This tyre fits a small robot's free-running front wheel and has to look like a motorcycle's. The rim's bed is 53.6 mm in diameter and 24 mm wide, between lips 60.6 mm across and 2 mm thick. The running radius is 38.7 mm, because the robot's steering geometry counts on it. An axle housing begins 19.5 mm inboard of the wheel's mid-plane. Load is at most 23 N on carpet and smooth floors, with 5 mm edges to climb. Club leaders change tyres by hand, with no glue and no pump. 10,000 a year.

With no pump, the rubber wall itself has to carry 23 N. I make the tyre hollow, with a 2 mm wall under the tread: lighter than solid, and it gives a little at an edge. Natural rubber is moulded round a loose core and is elastic enough to be pulled off that core afterwards.

The beads have a 52 mm bore, 1.6 mm under the rim's bed, so they grip by about 3 % stretch and sit behind the lips. To pass a lip they stretch by 60.6 / 52, about 17 %, which hands can manage.

Four rows of 40 blocks make the motorcycle tread, 1.3 mm high near the middle. A continuous rib 1.6 mm wide runs round the crown at the full 38.7 mm radius, so the wheel rolls evenly between blocks. The tread is 30.4 mm wide, which leaves 4.3 mm to the axle housing.

The model, in build123d:

```python
"""Front tyre."""

from copy import deepcopy
from build123d import *

REAR_R = 65
FRONT_R, FRONT_BLOCKS, FRONT_WALL = 38.7, 40, 2
FRONT_RIM_W = 28
FRONT_LIP_R = 30.3
FRONT_BED_R = 26.8
LIP_T, BEAD_W, BEAD_GRIP = 2, 3, 0.8  # the beads' bore is this much under the rim's bed, in radius
FRONT_CARCASS = [(FRONT_R - 1.3, 1, 0), (36.7, 14.6, 4), (FRONT_LIP_R + 0.2, 14.6, 0)]
FRONT_TREAD = [(FRONT_R, 1, 0), (38, 15.2, 3), (34, 15.2, 0), (33.2, 14, 0)]
FRONT_ROOM = [(FRONT_R - 1.3 - FRONT_WALL, 1, 0), (34.8, 12.4, 2), (32, 12.4, 0)]
INNER_BLOCK = [(1.8, 1.7), (-2.2, 1.7), (-5.4, 7.8), (-1.4, 7.8)]
OUTER_BLOCK, OUTER_BLOCK_TURN = [(-2, 9.2), (2, 9.2), (2, 16), (-2, 16)], 8
FRONT_RIB = 1.6


def radial(angle, r):
    """The plane square to a radius of a wheel: x along the tread, y along the axle."""
    out = Vector(1, 0, 0).rotate(Axis.Z, angle)
    return Plane(out * r, out.rotate(Axis.Z, 90), out)


def ring(section, root):
    """A solid of revolution, alike on both sides of z = 0: its section is corners (radius, z, rounding), closed at the radius root."""
    corners = [(r, -z, bend) for r, z, bend in section[::-1]] + section
    with BuildPart() as solid:
        with BuildSketch(Plane.XZ) as sketch:
            Polygon((root, -section[-1][1]), *[c[:2] for c in corners], (root, section[-1][1]), align=None)
            for r, z, bend in corners:
                if bend:
                    fillet(sketch.vertices().sort_by_distance((r, z, 0))[0], bend)
        revolve(axis=Axis.Z)
    return solid.part


def tyre(carcass, room, width, lip, bed, tread):
    """A hollow tyre whose beads grip the rim's bed inside its lips."""
    inside = width / 2 - LIP_T
    skin, hollow = ring(carcass, bed - BEAD_GRIP), ring(room, room[-1][0] - 0.5)
    with BuildPart() as part:
        add(skin)
        add(tread)
        add(hollow, mode=Mode.SUBTRACT)
        with BuildSketch(Plane.XZ):
            neck = inside - BEAD_W + 1
            Polygon((0, -neck), (room[-1][0] - 2.5, -neck), (room[-1][0] - 0.5, -room[-1][1]), (room[-1][0] - 0.5, room[-1][1]), (room[-1][0] - 2.5, neck), (0, neck), align=None)
            for side in (1, -1):  # the lips' room
                Polygon(*[(r, side * z) for r, z in [(0, inside), (bed, inside), (lip + 0.1, inside + 0.15), (lip + 0.2, width / 2 + 2), (0, width / 2 + 2)][::side]], align=None)
        revolve(axis=Axis.Z, mode=Mode.SUBTRACT)
    return part.part


def lugs(outlines, envelope, root, count):
    """Outlines (along the tread, across it), each with its turn, cut from the tread's envelope and set round the tyre."""
    shapes = []
    for outline, turn in outlines:
        with BuildPart() as lug:
            with BuildSketch(radial(turn + 90, root)):
                Polygon(*outline, align=None)
            extrude(amount=REAR_R, dir=radial(turn + 90, root).z_dir)
            add(envelope, mode=Mode.INTERSECT)
        shapes += [deepcopy(lug.part).rotate(Axis.Z, 360 * (k + 0.25) / count) for k in range(count)]
    return shapes


other = lambda outline: [(t, -z) for t, z in outline[::-1]]
envelope = ring(FRONT_TREAD, 33)
tread = lugs([(INNER_BLOCK, 0), (other(INNER_BLOCK), 0), (OUTER_BLOCK, -OUTER_BLOCK_TURN), (other(OUTER_BLOCK), -OUTER_BLOCK_TURN)], envelope, 30, FRONT_BLOCKS)
with BuildPart() as rib:
    Cylinder(FRONT_R, FRONT_RIB)
    Cylinder(FRONT_R - 2, FRONT_RIB, mode=Mode.SUBTRACT)

result = tyre(FRONT_CARCASS, FRONT_ROOM, FRONT_RIM_W, FRONT_LIP_R, FRONT_BED_R, tread + rib.solids())
```
